A forklift's fork bars slide sideways by ±203 mm on a frame behind them. Each bar needs a hook that keeps it on that frame. Two a truck, 200 a year.

Datum: the fork bar's flat rear face (distances go rearward), and the carriage's middle height (z up; the lower one is inverted).

- The frame's upstanding lip lies 2.2 to 12.2 mm behind the face and is 580 long. With its slide strips it reaches back to 14.2 mm and up to z = 161. The groove behind it has its floor at z = 146.
- Above, the forks' own hooks come down to z = 191.5.
- Other parts pass 30 mm behind the face.

The load pulls the hook against the lip with 59 kN at z = 153. At full shift only 425 mm overlap; take the peak as twice the mean. 24.5 kN also rests on the lip's top. The hook slides on PTFE-lined strips.

The space is 30 mm deep and the pull is high, so I mill the hook from 42CrMo4 bar, 27 x 42.4 mm and 676 long. A slot 14.8 wide and 13 deep leaves a lip 12.2 mm thick, with 0.6 mm of play to the strip.

The peak is 2 x 59,000 / 425 = 278 N/mm. It acts 8 mm below the lip's root: 278 x 8 / (12.2² / 6) = 90 MPa.

I screw the hook on. Welding this steel would warp the sliding faces. Fourteen countersunk M12 screws stand 48 mm apart at z = 173. The hook pries about its top edge, so the worst screw sees 278 x 48 x 37.5 / 17.5 = 29 kN. Class 10.9 screws tightened to 45 kN keep the joint shut.

The heads are sunk, because parts pass 3 mm behind. Two faces slide: the lip's, and the slot's floor, which rests on the frame's lip. Both are ground and stay bare, since paint would wear into the strips.

The part in CadQuery (millimetres):

```python
"""Hook bar."""

import cadquery as cq

FORK_FACE = 299
FORK_T = 45
BAR_FACE = FORK_FACE - FORK_T
BAR_T = 30
CLASS_H = 407
LIP_H = 13
TILT_X, TILT_BAR, TILT_GAP = 196.8, (25, 110, 580), 49
TILT_FACE, TILT_TOP, TILT_LIP, STRIP_T, HOOK_BAR = TILT_X + TILT_BAR[0], TILT_GAP + TILT_BAR[1], 10, 2, 27
HOOK_HALF, HOOK_SCREW_Z, HOOK_SCREWS = 338, 173, [48 * k - 312 for k in range(14)]
HOOK_X = TILT_FACE - TILT_LIP - STRIP_T - 0.6
CLEAR = {3: 3.4, 4: 4.5, 5: 5.5, 6: 6.6, 8: 9, 10: 11, 12: 13.5, 16: 17.5, 20: 22}
AFT = (-1, 0, 0)
HEADS = {4: 8.96, 6: 13.44, 8: 17.92, 12: 26.88}  # ISO 10642


def make_hook_bar():
    """Fourteen 10.9 screws, tightened to 45 kN each, keep it shut on its bar; the two faces that slide are ground and stay bare.
    Drawn as the upper one: x runs forward, with the fork bar's rear face at x = 224, and z = 0 is the carriage's middle."""
    back, seat, half = BAR_FACE - BAR_T, TILT_TOP + STRIP_T + 0.1, HOOK_HALF
    rear, bottom, top = back - HOOK_BAR, seat - LIP_H, CLASS_H / 2 - LIP_H
    bar = (
        cq.Workplane("XZ")
        .polyline([(rear, bottom), (HOOK_X, bottom), (HOOK_X, seat), (back, seat), (back, top), (rear, top)])
        .close()
        .extrude(half, both=True)
    )
    return (
        bar.copyWorkplane(cq.Workplane(cq.Plane(origin=(rear, 0, HOOK_SCREW_Z), xDir=(0, 1, 0), normal=AFT)))
        .pushPoints([(y, 0) for y in HOOK_SCREWS])
        .cskHole(CLEAR[12], HEADS[12], 90)
    )


result = make_hook_bar()
```
